I'm after the large wheel of a reducer's first stage. It meshes with a 19-tooth pinion of module 1.5, pressure angle 20 degrees, whose teeth are 24 mm long; the shafts are 72 mm apart. The pinion turns at 1,500 rpm with 10.2 N m, and twice that for seconds, in both directions, in an oil bath.

Your wheel goes on a 25.03 mm seat with an 8 x 7 x 16 mm key standing 3 mm proud. A shoulder and a circlip hold it endways, and I'll place them to suit your width. On the far side another shaft, 31 mm thick, passes 78 mm from your axis. We can grind bores but not teeth. 100 a year.

The centre distance fixes the count: 2 x 72/1.5 - 19 = 77 teeth. The tips reach 118.5 mm across and pass the neighbouring shaft with about 3 mm to spare.

The peak tooth force is 20.4 N m over 14.25 mm, 1.43 kN. On a 20 mm face that bends my teeth with about 110 MPa, so strength is no problem, and the face can be 4 mm narrower than the pinion's. It then always runs fully on the pinion's teeth, even with some end float. I harden the teeth for wear, so the steel is 16MnCr5.

We can't grind the teeth after hardening, so I cut each gap 0.1 mm wider than nominal, so that small distortion doesn't jam the mesh.

The blank is a plain solid disc, turned, broached and hobbed, then ground to 25 mm in the bore. The 0.03 mm press fit and the key share the 83 N m peak.

The model, in CadQuery:

```python
"""First gear."""

import math
import cadquery as cq

STAGE_1 = (1.5, 19, 77)
PRESSURE_ANGLE, BACKLASH = 20, 0.1
GEAR_1 = (-59, -39)
BORE_1 = 25
KEY_1 = (8, 7, 16, 4, 3.3)


def keyway(key, d, span):
    """A hub's keyway, which lies toward +x."""
    return cq.Workplane("XY", origin=(0, 0, span[0])).box(
        d / 2 + key[4], key[0], span[1] - span[0], centered=(False, True, False)
    )


def tooth_gaps(module, teeth, span):
    """The gaps between involute teeth, with a tooth on +x."""
    pitch, alpha = module * teeth / 2, math.radians(PRESSURE_ANGLE)
    base, root, out = pitch * math.cos(alpha), pitch - 1.25 * module, pitch + 1.1 * module
    involute = lambda r: math.tan(math.acos(min(base / r, 1))) - math.acos(min(base / r, 1))
    half = lambda r: (math.pi * module + 2 * BACKLASH) / (4 * pitch) - involute(pitch) + involute(r)
    at = lambda r, a: (r * math.cos(a), r * math.sin(a))
    form = max(base, root + 0.4 * module)
    flank = [at(r, half(r)) for r in (form + (out - form) * f for f in (0, 0.12, 0.35, 0.65, 1))]
    floor = half(form) - 0.42 * module / root
    fillet = (root + 0.14 * module, half(form) - 0.14 * module / root)
    opposite = [(x, -y) for x, y in reversed(flank)]
    gap = (
        cq.Workplane("XY", origin=(0, 0, span[0]))
        .moveTo(*at(root, floor))
        .threePointArc(at(*fillet), flank[0])
        .spline(flank[1:], includeCurrent=True)
        .lineTo(out, 0)
        .lineTo(*opposite[0])
        .spline(opposite[1:], includeCurrent=True)
        .threePointArc(at(fillet[0], -fillet[1]), at(root, -floor))
        .close()
        .extrude(span[1] - span[0])
        .val()
    )
    return (
        cq.Workplane("XY")
        .polarArray(0, 180 / teeth, 360, teeth)
        .eachpoint(lambda loc: gap.moved(loc), useLocalCoordinates=True)
    )


stage = STAGE_1
span = GEAR_1
bore = BORE_1
key = KEY_1

wheel = (
    cq.Workplane("XY", origin=(0, 0, span[0]))
    .circle(stage[0] * (stage[2] + 2) / 2)
    .circle(bore / 2)
    .extrude(span[1] - span[0])
    .faces("|Z")
    .edges()
    .chamfer(0.5)
    .cut(keyway(key, bore, span))
    .cut(tooth_gaps(stage[0], stage[2], span))
)

result = wheel
```
